On the right-hand wall of a bench hardness tester, a handle swings about a horizontal shaft, 35° to each side of upright. Please design a plate for the wall that shows this sweep to the operator.

All positions are from the shaft's axis. The handle's hub is 42 mm across and turns just in front of the wall. Its stem crosses the plate's area 18 mm in front of the wall. There the wall is flat and painted white, with two 2 mm holes at a radius of 31 mm, 34° to each side of upright. They take grooved pins with 3.6 mm heads.

The plate carries no load, but it gets oil mist, grinding dust and wiping. We need 1,000 a year.

The plate has to show a 70° sweep around a hub, so it is an arc about the same axis. It spans 80°, which is 5° more than the handle at each end. It has no lettering; its shape shows the movement.

The band is 8 mm wide, from radius 27 to 35 mm. Its inner edge stays 6 mm outside the hub, so it remains in view. The pins' centres lie 31 × sin 6° = 3.2 mm from the ends, and their 1.8 mm head radius therefore rests fully on the plate. The holes are 2.2 mm, which leaves 0.2 mm for the drilling of the wall.

It is laser-cut from 0.5 mm aluminium sheet, which needs no press tool for the curved outline and does not rust where wiping wears the paint. Black paint stands out on the white wall. The corners are rounded to 0.5 mm.

The model, in CadQuery:

```python
"""Unloading plate."""

from math import cos, radians, sin
import cadquery as cq

FLOAT = 0.2
BREAK = 0.5
PLATE_W = 8
PLATE_T = 0.5
ARC_PLATE_R, ARC_PLATE_ANGLE, ARC_RIVET_ANGLE = 31, 40, 34
RIVET_D = 2
SIDES = (1, -1)


def polar(r, angle):
    return (r * cos(radians(angle)), r * sin(radians(angle)))


ARC_HOLES = [polar(ARC_PLATE_R, 90 + s * ARC_RIVET_ANGLE) for s in SIDES]

sector = (
    cq.Workplane("XY")
    .polyline([(0, 0), *(polar(2 * ARC_PLATE_R, 90 - s * ARC_PLATE_ANGLE) for s in SIDES)])
    .close()
    .extrude(PLATE_T)
)
holes = (
    cq.Workplane("XY")
    .pushPoints(ARC_HOLES)
    .circle((RIVET_D + FLOAT) / 2)
    .extrude(PLATE_T)
)

plate = (
    cq.Workplane("XY")
    .circle(ARC_PLATE_R + PLATE_W / 2)
    .circle(ARC_PLATE_R - PLATE_W / 2)
    .extrude(PLATE_T)
    .intersect(sector)
    .edges("|Z")
    .fillet(BREAK)
    .cut(holes)
)

result = plate
```
